- Carries a robot car's wheel and takes the last reduction of its gearbox, 19:8.
- Datum: the shaft's middle, on the housing's joint face; z points to the wheel.
- Standard ends: 5.4 mm across, flats 3.7 mm apart, 37 mm from tip to tip. The wheel's socket takes the last 7.5 mm; a speed-sensor disc may go on the other end.
- Bearings: 5.55 mm bores in the housing, from z −9.3 to −0.3 and from 8.0 to 9.9. The first has draft and widens to 5.73 mm at z −9.3.
- A loose gear with a 5.55 mm bore runs on the shaft up to z 4.9.
- Driver: 8 teeth, module 0.8, profile shift 0.15, tip 8.3 mm, on an axis 11 mm away, from z 4.7 to 7.7.
- Loads: 0.2 N m with the wheel held; 4.2 N across the shaft at z 28.5.
- 220 rpm, greased, 40,000 a year.

A separate gear would need a joint for 0.2 N m on a 5.4 mm shaft, so gear and shaft are one PA6 moulding. Nylon is tough enough for knocks on the wheel and runs greased in plain bores.

The gear has 19 teeth of module 0.8 and is 2.7 mm thick, from z 5.0 to 7.7. A held wheel loads them with 200 / 7.6 = 26 N. A collar 7.4 mm across rises to z 7.9, so the shaft has 0.1 mm of play to the wall and as much to the loose gear.

The flats are 8.4 mm long and start at z ±10.1, just outside the housing, so both bearings run on full rounds. The flats are the weak section: counted as a 3.7 mm tube, they see 22 MPa in shear from 200 N mm and 17 MPa in bending from the wheel's load.

A bore of 1.9 mm at the ends, narrowing to 1.5 mm in the middle, keeps the wall near 1.9 mm under the journals and limits sinking. The mould's slides form the journals and flats without draft.

The part in FreeCAD (millimetres):

```python
"""Output shaft."""

import math
import FreeCAD as App
import Part
from FreeCAD import Vector

BOX_T = 18.6
BOX_WALL = 1.3
DRAFT = 0.6
SHAFT_D, SHAFT_FLATS, SHAFT_L, SHAFT_FLAT_L, SHAFT_CORE = 5.4, 3.7, 37, 8.4, 1.9  # TT output shaft
SHAFT_BOSS_R = 3.7
LEAD_IN = 0.3
PRESSURE_ANGLE, BACKLASH = 20, 0.08
OUTPUT_WHEEL = (0.8, 19, 0.12, 16.85, 14.25)
END_PLAY = 0.1
SECOND_TOP = 4.9
OUTPUT_FACE, OUTPUT_DISH_R = 2.7, 5.2
BOX_FLOOR = BOX_T / 2 - BOX_WALL


def slope(height, degrees=DRAFT):
    return height * math.tan(math.radians(degrees))


def polar(radius, degrees):
    return Vector(radius * math.cos(math.radians(degrees)), radius * math.sin(math.radians(degrees)), 0)


def waisted_bore(waist, length):
    """A moulded bore that two tapered pins form, which meet on z = 0."""
    pin = Part.makeCone(waist / 2, waist / 2 + slope(length / 2), length / 2)
    return pin.fuse(pin.mirror(Vector(0, 0, 0), Vector(0, 0, 1)))


def gear_outline(module, teeth, shift, tip_d, foot_d):
    """Involute teeth with fully rounded roots, the first on x; each flank is the arc through three points of its involute."""
    pitch_r, angle, pitch = module * teeth / 2, math.radians(PRESSURE_ANGLE), 360 / teeth
    base_r, tip_r, foot_r = pitch_r * math.cos(angle), tip_d / 2, foot_d / 2
    thickness = module * (math.pi / 2 + 2 * shift * math.tan(angle)) - BACKLASH / 2

    def half(radius):
        roll = math.acos(min(base_r / radius, 1))
        return math.degrees(thickness / (2 * pitch_r) + math.tan(angle) - angle - math.tan(roll) + roll)

    # the root arc runs on tangentially from the radial feet of two flanks
    gap = math.radians(pitch / 2 - half(foot_r))
    root_r = foot_r * (1 - math.sin(gap)) / math.cos(gap)

    edges = []
    for middle in [k * pitch for k in range(teeth)]:
        right, left = [
            [polar(r, middle + side * half(r)) for r in (foot_r, base_r, (tip_r + 2 * base_r) / 3, tip_r)]
            for side in (-1, 1)
        ]
        edges += [
            Part.LineSegment(right[0], right[1]).toShape(),
            Part.Arc(right[1], right[2], right[3]).toShape(),
            Part.Arc(right[3], polar(tip_r, middle), left[3]).toShape(),
            Part.Arc(left[3], left[2], left[1]).toShape(),
            Part.LineSegment(left[1], left[0]).toShape(),
            Part.Arc(left[0], polar(root_r, middle + pitch / 2), polar(foot_r, middle + pitch - half(foot_r))).toShape(),
        ]
    return Part.Face(Part.Wire(edges))


back = SECOND_TOP + END_PLAY
shaft = Part.makeCylinder(SHAFT_D / 2, SHAFT_L, Vector(0, 0, -SHAFT_L / 2))
for side in (1, -1):
    for end in (1, -1):
        centre = Vector(0, side * SHAFT_FLATS, end * SHAFT_L / 2)
        corner = centre - Vector(SHAFT_D / 2, SHAFT_FLATS / 2, SHAFT_FLAT_L)
        shaft = shaft.cut(Part.makeBox(SHAFT_D, SHAFT_FLATS, 2 * SHAFT_FLAT_L, corner))
shaft = shaft.removeSplitter()
shaft = shaft.makeChamfer(LEAD_IN, [e for e in shaft.Edges if abs(e.CenterOfMass.z) > SHAFT_L / 2 - 0.001])

wheel = gear_outline(*OUTPUT_WHEEL).extrude(Vector(0, 0, OUTPUT_FACE))
wheel.translate(Vector(0, 0, back))
shaft = shaft.fuse(wheel).removeSplitter()
shaft = shaft.cut(Part.makeCylinder(OUTPUT_DISH_R, 0.6, Vector(0, 0, back + OUTPUT_FACE - 0.6)))
# thrust collar
shaft = shaft.fuse(Part.makeCylinder(SHAFT_BOSS_R, BOX_FLOOR - END_PLAY - back, Vector(0, 0, back))).removeSplitter()
shaft = shaft.cut(waisted_bore(SHAFT_CORE - 2 * slope(SHAFT_L / 2), SHAFT_L))

result = shaft.removeSplitter()
Part.show(result)
```
